A drone's 1.32 kg battery, 138 x 80 mm, stands on two rubber strips at x ±62 and is held by two 20 mm straps at x ±54; at full thrust it presses down with 32 N. Its carrier, 100 a year, lies on a deck with an opening of 134 mm in x and 166 mm in y, and from the opening's centre it is held by M3 screws at (±74, ±45) in the deck and at (±40, ±29) on posts level with it. It must also carry a power socket by M3 screws at (2, -57) and (-34, -57), whose wired contacts hang through between them and must go in and out with their leads on, and a receiver's stand by M3 screws at (±30, 55). Everything enters through a 168 mm square hatch with 45 mm corners, and cooling air rises from below.

The load arrives at x ±62, only 5 mm inside the deck's edge, so the plate hardly bends and 1.5 mm of 5052-H32 is enough.

The main plate is 158 x 100 mm. It overlaps the deck by 12 mm at each end and passes the hatch with 5 mm to spare at each end. A cross wing, 84 x 132 mm, reaches out to the socket and the receiver's stand.

Two tabs, 50 mm wide and 12 mm high, are bent up 141 mm apart, so the pack cannot slide out lengthwise under its straps. Notches beside them keep the bends from tearing. Slots of 23 x 3 mm take the straps, and two 50 x 44 mm windows let air reach the cells.

The socket's cut-out is open to the edge, so the socket slides in sideways with its leads soldered on. Press-in nuts hold socket and stand.

The model, in build123d:

```python
"""Battery tray. Lies flat across the deck's well; its origin is the middle of its underside."""

from build123d import *

M3_CLEAR = 3.4
PRESS_NUT_HOLE = 4.2
TRAY_T = 1.5
POSTS = [(x, y) for x in (-40, 40) for y in (-29, 29)]
CRADLE_HOLES = [(x, 55) for x in (-30, 30)]
BATTERY = (138, 80, 75)
TRAY, TRAY_WING, TRAY_CORNER_R = (158, 100), (84, 132), 4  # it passes the hatch with 5 to spare at each end
TRAY_WINDOW, TRAY_WINDOW_X = (50, 44), 30
TRAY_STOP_X, TRAY_STOP_W, TRAY_STOP_H, TRAY_RELIEF = 70.5, 50, 12, 2  # the pack stands between two upturned tabs
TRAY_HOLES = [(x, y) for x in (-74, 74) for y in (-45, 45)]
STRAP_X = 54
STRAP_SLOT = (23, 3)
MAIN_AT = (-16, -57)
MAIN_PLUG = (27, 14, 12)
MAIN_SCREWS = 36
MAIN_HOLES = [(MAIN_AT[0] + side * MAIN_SCREWS / 2, MAIN_AT[1]) for side in (1, -1)]


def tray_floor():
    """The flat of the tray, notched where its two tabs rise."""
    with BuildSketch() as floor:
        RectangleRounded(*TRAY, TRAY_CORNER_R)
        RectangleRounded(*TRAY_WING, TRAY_CORNER_R)
        with GridLocations(TRAY[0], 0, 2, 1):
            RectangleRounded(TRAY[0] - 2 * (TRAY_STOP_X - TRAY_T - TRAY_RELIEF), TRAY_STOP_W + 2 * TRAY_RELIEF, 0.8, mode=Mode.SUBTRACT)
        with GridLocations(2 * STRAP_X, BATTERY[1] + STRAP_SLOT[1], 2, 2):
            RectangleRounded(*STRAP_SLOT, 1, mode=Mode.SUBTRACT)
        with GridLocations(2 * TRAY_WINDOW_X, 0, 2, 1):
            RectangleRounded(*TRAY_WINDOW, 8, mode=Mode.SUBTRACT)
        with Locations((MAIN_AT[0], MAIN_AT[1] + MAIN_PLUG[1] / 2)):  # open, so that the socket goes in and out with its leads on
            RectangleRounded(MAIN_PLUG[0] - 2, MAIN_PLUG[0], 1.5, align=(Align.CENTER, Align.MAX), mode=Mode.SUBTRACT)
        for d, spots in ((M3_CLEAR, [*TRAY_HOLES, *POSTS]), (PRESS_NUT_HOLE, [*MAIN_HOLES, *CRADLE_HOLES])):
            with Locations(spots):
                Circle(d / 2, mode=Mode.SUBTRACT)
    return floor.sketch


foot, inner, outer = TRAY_STOP_X - TRAY_T - TRAY_RELIEF, TRAY_STOP_X, TRAY_STOP_X + TRAY_T
with BuildPart() as tray:
    extrude(tray_floor(), amount=TRAY_T)
    with BuildSketch(Plane.XZ) as tab:
        Polygon((foot, 0), (outer, 0), (outer, TRAY_STOP_H), (inner, TRAY_STOP_H), (inner, TRAY_T), (foot, TRAY_T), align=None)
        fillet(tab.vertices().sort_by_distance((inner, TRAY_T, 0))[0], TRAY_T)
        fillet(tab.vertices().sort_by_distance((outer, 0, 0))[0], 2 * TRAY_T)
        mirror(about=Plane.YZ)
    extrude(amount=TRAY_STOP_W / 2, both=True)
    fillet(tray.edges().filter_by(Axis.X).group_by(Axis.Z)[-1], TRAY_CORNER_R)

result = tray.part
```
